- Datum: the face of a socket in the boat's floor, on which a ski-tow post seats.
- Below it: the socket's M20 × 2.5 thread, 26 mm deep in a hole 30 mm deep. The face is 35 mm across.
- Above it: the post, a 35 mm tube with a raw 27 mm bore that varies a little. Its end is 8 mm over the datum, and this part is fixed into it for good.
- Job: lets the owner screw the post in and out by hand, and holds it down.
- Load: 6,500 N of pull along the axis.
- Environment: salt water; screwed in and out all season.
- Quantity: 2,000 a year.

One turned piece of stainless 316 does both jobs. Below the datum is an M20 stud, 22 mm long, which stays clear of the bottom of the 26 mm thread. It ends in a relief groove 5 mm wide and 16.5 mm across, so the shoulder can seat. About 15 mm of full thread engages. The groove is the weakest section: 6,500 N over 194 mm² is 33 MPa.

An 8 mm collar, 35 mm across, matches the tube and takes the weld. Above it a 26 mm spigot reaches 20 mm into the post. Its 1 mm of play allows for the raw bore, so the welding jig does the centring.

A 5 mm hole right through lets water out of the tube once the post is unscrewed. Stainless threads gall, so this one is greased.

The model, in FreeCAD:

```python
"""Post stud."""

import FreeCAD as App
import Part
from FreeCAD import Vector

EDGE = 1                                        # chamfer on turned ends
DRAIN = 5                                       # drains and vents the welded tubes
BASE_THREAD, BASE_PITCH = 20, 2.5               # M20, greased against galling
POST_D = 35
POST_WALL = 4
STUD_COLLAR, STUD_SPIGOT, STUD_L = 8, 20, 22
STUD_PLAY = 1                                   # for the scatter of the raw bore; the welding jig centres the stud
PLUG_D = POST_D - 2 * POST_WALL - STUD_PLAY


def relief(d, pitch):
    """Diameter and width of the groove in which a thread ends."""
    return d - 1.4 * pitch, 2 * pitch


def stud_outline(d, pitch, length):
    """Half outline of a threaded stud under z = 0, from its tip to its root."""
    root, width = relief(d, pitch)
    return [(0, -length), (root / 2, -length), (d / 2, (d - root) / 2 - length), (d / 2, -width), (root / 2, -width), (root / 2, 0)]


top = STUD_COLLAR + STUD_SPIGOT
outline = [
    *stud_outline(BASE_THREAD, BASE_PITCH, STUD_L),
    (POST_D / 2, 0),
    (POST_D / 2, STUD_COLLAR),
    (PLUG_D / 2, STUD_COLLAR),
    (PLUG_D / 2, top - EDGE),
    (PLUG_D / 2 - EDGE, top),
    (0, top),
]
points = [Vector(x, 0, z) for x, z in outline]
profile = Part.Face(Part.makePolygon(points + points[:1]))
stud = profile.revolve(Vector(0, 0, 0), Vector(0, 0, 1), 360)
stud = stud.cut(Part.makeCylinder(DRAIN / 2, STUD_L + top, Vector(0, 0, -STUD_L)))

result = stud
Part.show(result)
```
